Driven belt wheel for a lead screw. Datum: the screw's shoulder, with distances toward the bearing.

- Shaft: 4 mm with a 0.5 mm flat. The wheel goes on from the bearing's end of the shaft, up to the shoulder.
- The bearing's inner ring is 5.7 mm from the shoulder. The wheel must fill that distance and touch the bearing only inside 5.7 mm diameter.
- Belt: 2 mm pitch with round teeth, 3 mm wide, its middle at 2 mm. It must not run off toward the bearing.
- The driving pulley has 12 teeth. The motor gives 20 mN·m running and 35 holding; the belt passes on 93 %.
- The screw needs at least 21 mN·m, and 7.9 turns a second with the motor at no more than 10.
- Free radius round the axis: 6 mm.
- 4 to 40 °C, damp, no lubrication. 3,000 a year.

Torque sets the lower limit on teeth. Thirteen give 20 × 13 / 12 × 0.93 = 20.2 mN·m, which is too little; fourteen give 21.7. The motor then turns at 9.2 revolutions a second, within its limit.

Acetal runs dry against the belt and hardly changes in damp air. Moulding gives the teeth and the flatted bore at no extra work, since both lie along the pull.

The toothed face is 4 mm wide for the 3 mm belt. One flange, 10.1 mm across and 0.8 mm thick, stands on the bearing's side. The shoulder's side stays open, so the teeth come straight out of the mould. Beyond the flange a 5.6 mm hub reaches 0.9 mm further and meets only the inner ring. That makes the full 5.7 mm.

The bore is 0.04 mm tight, with a lead-in where the shaft enters. At holding torque the flat sees about 11 MPa, which acetal bears easily.

The model, in FreeCAD:

```python
"""X pulley. It stands between the screw's shoulder and the bearing's inner ring.
z = 0 is the belt's middle and z points to the bearing: the shoulder is at z = -2, the inner ring at z = 3.7."""

import math
import FreeCAD as App
import Part
from FreeCAD import Vector

LEAD_IN = 0.3
PRESS = 0.04
SHAFT_FLAT = 0.5
PITCH = 2
TOOTH_H = 0.75
CORD = 0.254
PULLEY_FLANGE = 0.8
PULLEY_FACE = 4
X_TEETH = 14
SEAT_D = 4
X_LEFT = -121.7
X_BELT_X = -118


def polar(radius, angle, z=0):
    return Vector(radius * math.cos(math.radians(angle)), radius * math.sin(math.radians(angle)), z)


def tip_radius(teeth):
    """Outside radius of a belt pulley."""
    return teeth * PITCH / math.tau - CORD


def flatted(diameter, flat, z):
    """A round with one flat on its +x side."""
    x = diameter / 2 - flat
    y = math.sqrt(diameter**2 / 4 - x**2)
    a, b, c = Vector(x, y, z), Vector(-diameter / 2, 0, z), Vector(x, -y, z)
    return Part.Face(Part.Wire([Part.Arc(a, b, c).toShape(), Part.LineSegment(c, a).toShape()]))


def flatted_seat(diameter, start, end):
    """A bore along z for a flatted shaft, with a lead-in at its mouth."""
    bore = flatted(diameter, SHAFT_FLAT, start).extrude(Vector(0, 0, end - start))
    depth = math.copysign(LEAD_IN, end - start)
    wide = diameter / 2 + LEAD_IN
    cone = Part.makeCone(wide, diameter / 2, LEAD_IN, Vector(0, 0, start), Vector(0, 0, depth))
    # the flat slopes at 45 degrees, like the cone
    x = wide - SHAFT_FLAT
    side = Part.makePolygon([
        Vector(-diameter, -diameter, start),
        Vector(x, -diameter, start),
        Vector(x - LEAD_IN, -diameter, start + depth),
        Vector(-diameter, -diameter, start + depth),
        Vector(-diameter, -diameter, start),
    ])
    lead_in = cone.common(Part.Face(side).extrude(Vector(0, 2 * diameter, 0)))
    return [bore, lead_in]


def toothed(teeth, z):
    """Rim of a belt pulley with round grooves."""
    r, step, edges = tip_radius(teeth), 360 / teeth, []
    half = math.degrees(0.62 / r)
    for k in range(teeth):
        a = k * step
        edges += [Part.Arc(polar(r, a - half, z), polar(r - TOOTH_H, a, z), polar(r, a + half, z)).toShape(),
                  Part.Arc(polar(r, a + half, z), polar(r, a + step / 2, z), polar(r, a + step - half, z)).toShape()]
    return Part.Face(Part.Wire(edges))


teeth = X_TEETH
bore = SEAT_D
over = X_BELT_X - PULLEY_FACE / 2 - PULLEY_FLANGE - X_LEFT

top, r = PULLEY_FACE / 2, tip_radius(teeth)
ends = top + PULLEY_FLANGE + over, -top

pulley = toothed(teeth, -top).extrude(Vector(0, 0, 2 * top))
bevel = Part.Face(Part.makePolygon([
    Vector(r - 0.4, 0, -top),
    Vector(r + 0.1, 0, -top),
    Vector(r + 0.1, 0, 0.5 - top),
    Vector(r - 0.4, 0, -top),
]))
pulley = pulley.cut(bevel.revolve(Vector(0, 0, 0), Vector(0, 0, 1), 360))

flange = Part.makeCylinder(r + 0.85, PULLEY_FLANGE, Vector(0, 0, top))
collar = Part.makeCylinder((bore + 1.6) / 2, ends[0] - top, Vector(0, 0, top))
pulley = pulley.multiFuse([flange, collar]).removeSplitter()

for tool in flatted_seat(bore - PRESS, ends[1], ends[0]):
    pulley = pulley.cut(tool)

result = pulley.removeSplitter()
Part.show(result)
```
